The hydraulic cylinder of our ring bender stands on top of the head and pushes a slide down between two upright plates. Design the plate that carries it and ties the head together; 150 a year.

From the cylinder's axis, the head plates' top faces are centred 37.5 mm in front and 50.5 mm behind. Each is 25 mm thick, is open over 101 mm in the middle, and has M10 threads, 15 mm deep, at 65 and 108 mm to both sides. A lid stands 65 mm behind the axis.

The barrel is steel tube, 85 mm outside and 70 inside. Its gland screws in from below with M75 x 2, 22 mm long. Two 8 mm oil lines pass down on the right: one at 111 mm, 10 in front; one at 113 mm, up to 20 behind.

At 150 bar the barrel pulls up with 57.7 kN.

Gland and barrel set the thickness: 22 mm of M75 x 2 thread plus a 3 mm seat for the barrel makes 25 mm. The seat is 85.1 mm across, wider than the thread, so the threading tool runs out into it. It also centres the barrel for welding, which S355 takes well.

Eight 11 mm holes match the threads in the head. The axis lies nearer the front row, which therefore takes 57.7 × 50.5/88 = 33 kN. The plate bows up over the opening, so the two screws at 65 mm carry nearly all of it and the outer two little: at least 16.6 kN each, or about 285 MPa on an M10's 58 mm². Screws of class 8.8 yield at 640 MPa, which leaves room for the plate's prying.

The outline, 270 x 115 mm, is laser cut. It bridges both openings and ends 62 mm behind the axis, 3 mm short of the lid. A notch in the right edge, 60 mm wide with its floor 98 mm from the axis, lets both oil lines down with at least 8 mm round them. Seat and thread are then turned.

CAD program (CadQuery, mm):

```python
"""Cylinder plate. Closes the window of both head plates; the oil lines pass down through the notch."""

import cadquery as cq

CLEAR = {4: 4.5, 5: 5.5, 6: 6.6, 8: 9, 10: 11, 12: 13.5}
SHEET = 2
COVER_Y = 16
PLATE_T, FRONT_Y, REAR_Y, PLATE_TOP = 25, COVER_Y + SHEET, 106, 1197
PLATE_YS = (FRONT_Y + PLATE_T / 2, REAR_Y + PLATE_T / 2)
RAM_Y = 68
BARREL_D = 85
CROWN_W, CROWN_T, CROWN_Y0, CROWN_Y1, NOTCH_X, NOTCH_Y0, NOTCH_Y1 = 270, 25, 15, 130, 98, 46, 106
CROWN_TOP, CROWN_BOLT_XS = PLATE_TOP + CROWN_T, (-108, -65, 65, 108)
BARREL_Z = CROWN_TOP - 3
GLAND_THREAD = 75
BARREL_SEAT = BARREL_D + 0.1

notch = (
    cq.Workplane("XY")
    .center(CROWN_W / 2, (NOTCH_Y0 + NOTCH_Y1) / 2 - RAM_Y)
    .rect(CROWN_W - 2 * NOTCH_X, NOTCH_Y1 - NOTCH_Y0)
    .extrude(CROWN_T)
    .edges("|Z")
    .fillet(8)
)

result = (
    cq.Workplane("XY")
    .center(0, (CROWN_Y0 + CROWN_Y1) / 2 - RAM_Y)
    .rect(CROWN_W, CROWN_Y1 - CROWN_Y0)
    .extrude(CROWN_T)
    .edges("|Z")
    .fillet(2)
    .cut(notch)
    .faces(">Z")
    .workplane(origin=(0, 0, CROWN_T))
    .cboreHole(GLAND_THREAD, BARREL_SEAT, CROWN_TOP - BARREL_Z)
    .faces(">Z")
    .workplane(origin=(0, 0, CROWN_T))
    .pushPoints([(x, y - RAM_Y) for x in CROWN_BOLT_XS for y in PLATE_YS])
    .hole(CLEAR[10])
)
```
